In the tilting head of a robot's wrist, two parallel shafts 160 mm apart must turn together and in the same direction. This gear links them.

- It turns on a fixed pin midway between the shafts, on two ball bearings of 42 mm outside and 12 mm width, set side by side.
- Each shaft carries a gear of module 2 with 30 teeth, 20 mm wide.
- Torque at those gears: up to 54 N m, in both directions.
- They run at about 2,000 rpm.
- Axial room is 29.8 mm, from a floor to a cover.
- The room is filled with grease. One in each arm, 600 a year.

The centres are 80 mm apart, so with 30 teeth on each neighbour this gear has 50. The pitch diameter is 100 mm.

Every tooth is bent one way by the first mesh and the other way by the second. The force is 54 N m / 0.03 m = 1,800 N, or about 110 MPa at the root, reversing. Case-hardened 16MnCr5 has ample strength for that and a hard flank. The teeth are hobbed and left unground, as these run at only 6 m/s.

The two meshes push the gear the same way, so the bearings share 3,600 N. I make the gear 24 mm wide, exactly the two bearings. That leaves 2 mm beyond the mating gears on each side, so small errors of position cost no contact. The bore is 41.98 mm, a press fit, because the outer rings turn under a standing load and would creep if loose.

The part in build123d (millimetres):

```python
"""Idler gear."""

from collections import namedtuple
from functools import cache
from math import acos, cos, degrees, pi, radians, sin, tan
from build123d import *

HERE = Location()
NEAR = Rot(90, 0, 0)


def up(z):
    return Pos(0, 0, z)


def polar(radius, angle):
    return radius * cos(radians(angle)), radius * sin(radians(angle))


STOCK = 3
LEAD_IN = 1
EDGE = 0.5
SLIP = 0.04
TIGHT = 0.02
GRIP = 0.04
CORD, GROOVE_WIDTH, GROOVE_DEPTH = 3, 4, 2.4  # O-rings and their grooves: squeezed by a fifth
PITCH = {3: 0.5, 4: 0.7, 5: 0.8, 6: 1, 8: 1.25, 10: 1.5, 12: 1.75, 16: 2, 20: 1.5}  # M20 is the fine thread of cable entries
TAP_DRILL = {3: 2.5, 4: 3.3, 5: 4.2, 6: 5, 8: 6.8, 10: 8.5, 12: 10.2, 16: 14, 20: 18.5}
Seat = namedtuple("Seat", "at d depth cored", defaults=(0,))  # a bore with a lead-in; cored: what is open before it is cut
Facing = namedtuple("Facing", "at outer inner height spigot", defaults=(STOCK, False))  # a ring cut down to "at"; spigot: its inner wall is a pilot
Rim = namedtuple("Rim", "at d size inside", defaults=(LEAD_IN, False))  # a round edge of the face "at", broken; on a cast wall by more than its skin strays
Groove = namedtuple("Groove", "at bore")  # in a face, for an O-ring of that bore
Key = namedtuple("Key", "width height length sunk hub")  # DIN 6885: depth in the shaft and in the hub
MAIN_KEY, WRIST_KEY, KEY, LOW_KEY = Key(10, 8, 40, 5, 3.3), Key(8, 7, 32, 4, 3.3), Key(6, 6, 18, 3.5, 2.8), Key(6, 4, 18, 2.5, 1.8)
BEARINGS = {"6004": (20, 42, 12, 70), "6205": (25, 52, 15, 130), "6304": (20, 52, 15, 145), "6304 NR": (20, 52, 15, 150), "6206": (30, 62, 16, 200), "6007": (35, 62, 14, 155), "6208": (40, 80, 18, 370),
            "6011": (55, 90, 18, 385), "6016": (80, 125, 22, 850), "32010": (50, 80, 20, 370), "32013": (65, 100, 23, 630)}  # bore, outside, width, grams
Motor = namedtuple("Motor", "name square corners pilot circle thread shield stator housing room room_depth tie_circle tie front_bearing rear_bearing "
                            "nose nose_end key collar rotor rotor_length brake brake_height brake_bore brake_torque cap cap_height cap_circle rating kg")
MAIN = Motor("Main", 174, 230, 114.3, 200, 12, 28, 130, 82, 150, 62, 166, 6, "6208", "6205", 35, 70, MAIN_KEY, 48, 112, 110, 124, 36, 30, 75, 150, 75, 116, "400 V 6 kW 50 N m 16 A", (11, 6, 3))
SMALL = Motor("Wrist", 130, 166, 110, 145, 8, 25, 90, 75, 110, 57, 124, 6, "6206", "6004", 24, 50, WRIST_KEY, 36, 78, 70, 88, 30, 25, 20, 112, 45, 84, "400 V 2.5 kW 15 N m 7.5 A", (4.6, 1.9, 1.2))
NOSE_START = 8
SWING_MESH = 2.5, 99, 33, 25  # module, centre gear, pinion, face
SWING_MOTOR_Z = 444
SWING_GEAR_Z = 372
SWING_GEAR_BORE = 120
GEAR_FACE = -150
PLATE_T = 25
ELBOW_MESH, PINION_OVER = (2, 54, 36, 20), 2  # module, gear, pinion, face; the pinion is wider by this on each side
Train = namedtuple("Train", "angle sockets gear_z d bore start end")  # the motor's place and turn, the gear's rear face, the shaft and its ends
TRAINS = {"J4": Train(0, 180, -86, 55, 42, -93, 955), "J5": Train(120, 0, -116, 35, 26, -121, 1203), "J6": Train(240, 180, -146, 20, 0, -161, 1231)}
Bevel = namedtuple("Bevel", "module teeth face bore hub front back")  # front and back: the bore's ends, from the apex
SMALL_BEVEL = Bevel(2.5, 22, 11, 20, 36, 19, 42)
TILT_MESH = 2, 30, 50, 20  # module, gears, idler, face


def outline(points):
    """A face in XY through points; a third number rounds that corner."""
    with BuildSketch() as sketch:
        Polygon(*[p[:2] for p in points], align=None)
        for x, y, *radius in points:
            if radius:
                fillet(sketch.vertices().sort_by_distance((x, y, 0))[0], radius[0])
    return sketch.face()


def spin(points, at=HERE, mode=Mode.ADD):
    """Revolves an outline of (radius, z) about the z of at."""
    revolve(at * NEAR * outline(points), Axis.Z.located(at), mode=mode)


def prism(face, z0, z1, at=HERE, mode=Mode.ADD):
    extrude(at * up(z0) * face, z1 - z0, dir=Plane(at).z_dir, mode=mode)


def block(xs, ys, zs, at=HERE, mode=Mode.ADD):
    prism(outline([(xs[0], ys[0]), (xs[1], ys[0]), (xs[1], ys[1]), (xs[0], ys[1])]), *zs, at, mode)


def stepped(start, *steps, edge=EDGE, inside=False):
    """A turned contour of (radius, z) through steps of (diameter, end), with its standing edges chamfered."""
    way, points = -1 if inside else 1, []
    for k, (d, end) in enumerate(steps):
        r = d / 2
        proud = [d > 0 and (j in (-1, len(steps)) or way * (d - steps[j][0]) > 2 * edge and steps[j][0] > 0) for j in (k - 1, k + 1)]
        points += [(r - way * edge, start), (r, start + edge)] if proud[0] else [(r, start)]
        points += [(r, end - edge), (r - way * edge, end)] if proud[1] else [(r, end)]
        start = end
    return points


def bored(start, *steps):
    return stepped(start, *steps, inside=True)


def turn(outside, inside=None):
    spin(outside + (inside or [(0, outside[0][1]), (0, outside[-1][1])])[::-1])


def drill_depth(holes):
    return holes.bore or holes.depth + (2 if holes.kind == "reamed" else 3 * PITCH[holes.d])


def cut_outline(f):
    """Half the section of what a facing, a groove, a broken rim, a seat or a hole takes away."""
    if isinstance(f, Facing):
        r, top = f.inner / 2, f.height + 1
        lead = [(r - LEAD_IN, top), (r - LEAD_IN, f.height - STOCK), (r, f.height - STOCK - LEAD_IN)] if f.spigot else [(r, top)]
        return [(r, 0), (f.outer / 2, 0), (f.outer / 2, top), *lead]
    if isinstance(f, Groove):
        inner, outer = ((f.bore + CORD + way * GROOVE_WIDTH) / 2 for way in (-1, 1))
        return [(inner, -GROOVE_DEPTH), (outer, -GROOVE_DEPTH), (outer, 0), (inner, 0)]
    r = f.d / 2
    if isinstance(f, Rim):
        out = -f.size if f.inside else f.size
        return [(r - out, 0), (r + out, -2 * f.size), (r + out, 0)]
    if isinstance(f, Seat):
        return [(0, -f.depth), (r, -f.depth), (r, -LEAD_IN), (r + LEAD_IN, 0), (0, 0)]
    mouth = [(f.sink[0] / 2, 0), (f.sink[0] / 2, -f.sink[1]), (r, -f.sink[1])] if f.sink else [(r, 0)]
    floor = [(0, -f.depth)]
    if f.kind in ("blind", "port", "reamed"):
        core = r - 0.1 if f.kind == "reamed" else TAP_DRILL[f.d] / 2
        floor = [(core, -f.depth), (core, -drill_depth(f)), (0, -drill_depth(f) - core / tan(radians(59)))]
    return [(0, 0), *mouth, (r, -f.depth), *floor]


def machine(*features):
    """Cuts facings, grooves, seats and holes."""
    cuts = []
    for f in features:
        cut = Solid.revolve(NEAR * outline(cut_outline(f)), 360, Axis.Z)
        cuts += [f.at * Pos(*spot) * cut for spot in getattr(f, "spots", [(0, 0)])]
    add(cuts, mode=Mode.SUBTRACT)


def keyway(key, d, z0, z1):
    block((0, d / 2 + key.hub), (-key.width / 2, key.width / 2), (z0, z1), mode=Mode.SUBTRACT)


def flank(module, teeth, backlash):
    """(radius, half angle of the tooth) at root, foot, middle and tip of a 20 degree involute."""
    pitch = module * teeth / 2
    base, root, tip = pitch * cos(radians(20)), pitch - 1.25 * module, pitch + module
    involute = lambda r: tan(acos(min(base / r, 1))) - acos(min(base / r, 1))
    foot = max(base, root + 0.25 * module)
    return [(r, degrees((pi * module / 2 - backlash) / (2 * pitch) + involute(pitch) - involute(r))) for r in (root, foot, (foot + tip) / 2, tip)]


@cache
def gear_outline(module, teeth):
    side = flank(module, teeth, 0.05 * module)
    edges = []
    for k in range(teeth):
        rise, fall = ([polar(r, 360 * k / teeth + way * a) for r, a in side] for way in (-1, 1))
        edges += [Edge.make_line(*rise[:2]), Edge.make_three_point_arc(*rise[1:]), Edge.make_line(rise[3], fall[3]), Edge.make_three_point_arc(*fall[:0:-1]),
                  Edge.make_line(fall[1], fall[0]), Edge.make_line(fall[0], polar(side[0][0], 360 * (k + 1) / teeth - side[0][1]))]
    return Face(Wire(edges))


def shaft_keys(axis):
    train = TRAINS[axis]
    return [(LOW_KEY if train.bore else KEY, train.d, z) for z in (train.gear_z + ELBOW_MESH[3] / 2, train.end - 11)]


Gear = namedtuple("Gear", "module teeth face bore key hub length", defaults=(None, 0, 0))  # teeth from z = 0 to face, the hub on to length
GEARS = {"Swing gear": Gear(SWING_MESH[0], SWING_MESH[1], SWING_MESH[3], SWING_GEAR_BORE),
         "Swing pinion": Gear(SWING_MESH[0], SWING_MESH[2], SWING_MESH[3], MAIN.nose - GRIP, MAIN_KEY, 56, SWING_MOTOR_Z - NOSE_START - SWING_GEAR_Z),
         "Wrist gear": Gear(TILT_MESH[0], TILT_MESH[1], TILT_MESH[3], SMALL_BEVEL.bore + TIGHT, KEY),
         "Idler gear": Gear(TILT_MESH[0], TILT_MESH[2], 2 * BEARINGS["6004"][2], BEARINGS["6004"][1] - TIGHT)}  # the idler's bore is N7, and those on shafting are push fits
for _axis, _train in TRAINS.items():
    GEARS[f"{_axis} gear"] = Gear(ELBOW_MESH[0], ELBOW_MESH[1], ELBOW_MESH[3], _train.d + TIGHT - SLIP * (_axis == "J4"), shaft_keys(_axis)[0][0])
    GEARS[f"{_axis} pinion"] = Gear(ELBOW_MESH[0], ELBOW_MESH[2], ELBOW_MESH[3] + 2 * PINION_OVER, SMALL.nose - GRIP, SMALL.key, 44,
                                    _train.gear_z + ELBOW_MESH[3] + PINION_OVER - (GEAR_FACE - PLATE_T + NOSE_START))


def spur_gear(name, *holes):
    gear = GEARS[name]
    length = gear.length or gear.face
    with BuildPart() as part:
        prism(gear_outline(gear.module, gear.teeth), 0, gear.face)
        if gear.hub:
            turn(stepped(gear.face - 1, (gear.hub, length)))
        spin([(0, 0), *bored(0, (gear.bore, length)), (0, length)], mode=Mode.SUBTRACT)
        if gear.key:
            keyway(gear.key, gear.bore, 0, length)
        machine(*holes)
    return part.part


@cache
def make_idler_gear():
    return spur_gear("Idler gear")


result = make_idler_gear()
```
